Please design the cylinder that holds a track's tension by trapped grease. Its thrust goes into a bulkhead plate, 10 thick, with a 13.5 mm hole on the axis. Measure from that plate's face toward the piston.

The piston is 31.9 across with an O-ring, 27 x 3 in a groove 27 at its floor. With the track tight, the piston's end is at 63, its ring at 69 and the rear of its collar at 125. It can go 28 mm further in, where the collar must land on the cylinder's mouth. Too much pumping must never push the ring out of the bore.

A grease valve M8, stem 7 long, is reached from the side, 33 from the plate. Thrust peaks at 12.7 kN. Nothing may lie more than 33 mm from the axis, except toward the valve's opening. Build 20 a year.

The collar's travel puts the mouth at 125 - 28 = 97 mm, which is the cylinder's length. I turn and bore it from S355 bar, 50 across, inside the 33 mm radius allowed.

The bore is 32, which squeezes the 3 mm ring to 2.5. It ends 28 mm from the plate, so the piston still has 7 mm of grease before it when right in. The solid end takes an M12 screw through the bulkhead's hole; the drill's point stops about 3 mm short of the bore.

At 12.7 kN the grease stands at 12,700 / 804 = 15.8 MPa. The wall is 9 mm, so the hoop stress at the bore is 15.8 x (25² + 16²) / (25² - 16²) = 38 MPa.

A 3 mm bleed hole lies 8 mm inside the mouth. An overpumped piston uncovers it, and the grease runs out before the ring can leave the bore. If the hole pointed the same way as the valve, grease at up to 15.8 MPa would jet at the hand that pumps, and can pierce the skin. So the hole lies a quarter turn round the axis from the valve.

The model, in build123d:

```python
"""Grease cylinder. z = 310 is the bulkhead plate's face, and the piston lies toward lower z. The bleed hole lets the grease out before the piston's ring can leave the bore, a quarter turn away from the valve and the hand that pumps."""

import math
from functools import cache
from build123d import *

LEAD_IN = 0.5
PITCH = {3: 0.5, 4: 0.7, 5: 0.8, 6: 1, 8: 1.25, 10: 1.5, 12: 1.75, 16: 2, 30: 3.5}
YOKE_X = -413
YOKE_PLATE_T = 15
SPRING_FITTED = 162
BULKHEAD_X = -103
NIPPLE_X = -136
AHEAD = (1, 0, 0)
FAR = (0, 1, 0)


def facing(origin, way, x_dir=None):
    """A place at origin whose z points along way."""
    return Plane(origin=origin, x_dir=x_dir, z_dir=way).location


def outline(points, radius=0, plane=Plane.XY):
    """A polygon with rounded corners; a point (x, y, r) has a radius of its own."""
    corners = [(*p, radius)[:3] if isinstance(p, tuple) else (p.X, p.Y, radius) for p in points]
    with BuildSketch(plane) as shape:
        Polygon(*[c[:2] for c in corners], align=None)
        for r in sorted({c[2] for c in corners} - {0}):
            fillet([shape.vertices().sort_by_distance(c[:2])[0] for c in corners if c[2] == r], r)
    face = shape.sketch.face()
    return face if face.normal_at().dot(plane.z_dir) > 0 else -face


def turned(start, outside, inside=(), edge=LEAD_IN, blend=0):
    """Half section of a round piece about Z. Steps are (diameter, to z), or (from diameter, to diameter, to z) for a cone; square outer corners are chamfered, blunt ones blended."""
    def chain(steps):
        points, z = [], start
        for *d, end in steps:
            points += [(d[0] / 2, z), (d[-1] / 2, end)]
            z = end
        return points
    corners = chain(outside) + chain(inside or [(0, outside[-1][-1])])[::-1]
    corners = [Vector(p) for k, p in enumerate(corners) if p != corners[k - 1]]
    points = []
    for before, p, after in zip(corners[-1:] + corners, corners, corners[1:] + corners[:1]):
        a, b = p - before, after - p
        if edge and p.X > 0 and a.normalized().cross(b.normalized()).Z > 0.9 and min(a.length, b.length) > 2.5 * edge:
            points += [p - a.normalized() * edge, p + b.normalized() * edge]
        elif abs(a.normalized().cross(b.normalized()).Z) > 1e-9:
            points.append((p.X, p.Y, blend) if a.normalized().dot(b.normalized()) > 0.8 else p)
    return outline(points, plane=Plane.XZ)


def round_bar(d, z0, z1):
    return Solid.make_cylinder(d / 2, z1 - z0, Plane.XY.offset(z0))


def hole(d, depth):
    return round_bar(d, -depth, 0)


def thread_depth(m, engaged):
    return math.ceil(engaged + 2 * PITCH[m])


@cache
def tapped(m, engaged):
    """A blind tapped hole for a screw that goes in so far, with the drill's run-out and point."""
    depth, core = thread_depth(m, engaged), round(m - PITCH[m] + 0.01, 1)
    drilled = depth + math.ceil(2 * PITCH[m])
    return Solid.revolve(turned(-drilled - core / 2 * math.tan(math.radians(20)), [(0, core, -drilled), (core, -depth), (m, 0)], edge=0), 360, Axis.Z)


def cut(cutter, places=(Pos(),)):
    """Takes the cutter out of the part being built, at each place."""
    with Locations(*places):
        add(cutter, mode=Mode.SUBTRACT)


PISTON_D, PISTON_COLLAR, COLLAR_T = 32, YOKE_PLATE_T + SPRING_FITTED, 8
PISTON_OUT = 28
GREASE_MOUTH, GREASE_FLOOR, BLEED_D = PISTON_COLLAR + COLLAR_T + PISTON_OUT, BULKHEAD_X - YOKE_X - 28, 3
NIPPLE_PLACE = facing((25, 0, NIPPLE_X - YOKE_X), AHEAD)

end = BULKHEAD_X - YOKE_X
with BuildPart() as part:
    revolve(turned(GREASE_MOUTH, [(50, end)], [(PISTON_D, GREASE_FLOOR), (0, end)]), Axis.Z)
    cut(tapped(12, 15), [Pos(0, 0, end)])
    cut(hole(8, 12), [NIPPLE_PLACE])
    cut(hole(BLEED_D, 12), [facing((0, 25, GREASE_MOUTH + 8), FAR)])

result = part.part
```
